A light barrier tells the stage that its carriage is home; this piece interrupts the beam. Take the screw axis and the carriage's middle, at home, as origin, with x toward the motor.

The carriage's side face is 16.5 from the axis. Two M2 screws hold the flag there, at x = 15 and 21, 3 below the axis. The beam runs vertically at x = 35.1, 16 from the axis, across a slot that is open from 3 below to 3 above the axis and closed 19 out. The sensor's recess starts at x = 33 and ends at 38; the carriage may overrun by 1.

The nut's flange, 27 across, fills x = 25 to 29 and must not be touched. The fitter needs at least 1 mm of adjustment each way. No load but an accidental knock during fitting. 2,000 a year.

A strip along the carriage's side has to end as a level blade inside the slot, so I cut it from 1 mm DC01 by laser and bend it twice, with an inner radius of 0.5.

The strip is 6 wide. One slot, 13.4 x 2.4, takes both screws and gives 1.5 of travel back and more forward. The first bend turns a wall 2.5 inward, which ends 14 from the axis. That is 0.5 outside the nut's flange, so the flag can slide back past it. The second bend sends a paddle forward, 4 x 3.5 and level, whose tip stands at x = 35.6 at home, just past the beam. The slot would let the flag go 3.9 forward, but the recess leaves only 38 - 35.6 - 1 = 1.4 when the carriage overruns. The fitter must therefore set it no more than 1 forward, or the paddle may strike the recess's end.

A relief of 0.5 frees the corner between the bends and leaves a neck 1.5 wide. That is the weak section, but only a knock during fitting loads it. The piece is blackened.

The model, in CadQuery:

```python
"""Flag. A slotted strip, a wall bent in that stays clear of the nut's flange, and a level paddle bent forward from the wall.

The origin is at mid-height of the strip's rear end, on the carriage's side face: x = 8.6 from the carriage's middle,
16.5 out from the screw axis and 3 below it. Here x points toward the motor, y up and z out from the carriage.
"""

import cadquery as cq

CLEAR = {2: 2.4, 2.5: 2.7, 3: 3.4, 4: 4.5}
FLAG_L = 21.6
FLAG_W = 6
FLAG_T = 1
FLAG_BEND = 0.5
FLAG_SLOT_AT = 8.2
FLAG_SLOT_L = 13.4
PADDLE_L, PADDLE_W, PADDLE_END = 4, 3.5, 27
FLAG_RELIEF = 0.5  # frees the corner between the two bends

outer, top, wall_x, inside = FLAG_BEND + FLAG_T, FLAG_W / 2, FLAG_L - FLAG_T, FLAG_T - PADDLE_W

strip = (
    cq.Workplane("XZ")
    .polyline([(0, 0), (wall_x, 0), (wall_x, inside), (FLAG_L, inside), (FLAG_L, FLAG_T), (0, FLAG_T)])
    .close()
    .extrude(top, both=True)
    .edges("|Y").edges(cq.selectors.NearestToPointSelector((wall_x, 0, 0))).fillet(FLAG_BEND)
    .edges("|Y and >X and >Z").fillet(outer)
    .edges("|Z and <X").fillet(FLAG_T)
)

relief = (
    cq.Workplane("XY")
    .box(FLAG_W, FLAG_W, 2 * PADDLE_W, centered=(False, False, True))
    .translate((FLAG_L - outer - FLAG_RELIEF, top - outer - FLAG_RELIEF, 0))
)
slot = (
    cq.Workplane("XY")
    .center(FLAG_SLOT_AT, 0)
    .slot2D(FLAG_SLOT_L, CLEAR[2])
    .extrude(PADDLE_W, both=True)
)

neck = (
    cq.Workplane("XY", origin=(0, 0, inside))
    .polyline([
        (wall_x, 0), (FLAG_L, 0), (FLAG_L, top - FLAG_T),
        (PADDLE_END, top - FLAG_T), (PADDLE_END, top), (wall_x, top),
    ])
    .close()
    .extrude(PADDLE_W - outer - FLAG_RELIEF)
    .edges("|Z").edges(cq.selectors.NearestToPointSelector((FLAG_L, top - FLAG_T, inside))).fillet(FLAG_BEND)
    .edges("|Z and <X and >Y").fillet(outer)
)
paddle = (
    cq.Workplane("XY")
    .box(PADDLE_L, FLAG_T, PADDLE_W, centered=False)
    .translate((PADDLE_END - PADDLE_L, top - FLAG_T, inside))
)

result = strip.cut(relief).cut(slot).union(neck).union(paddle)
```
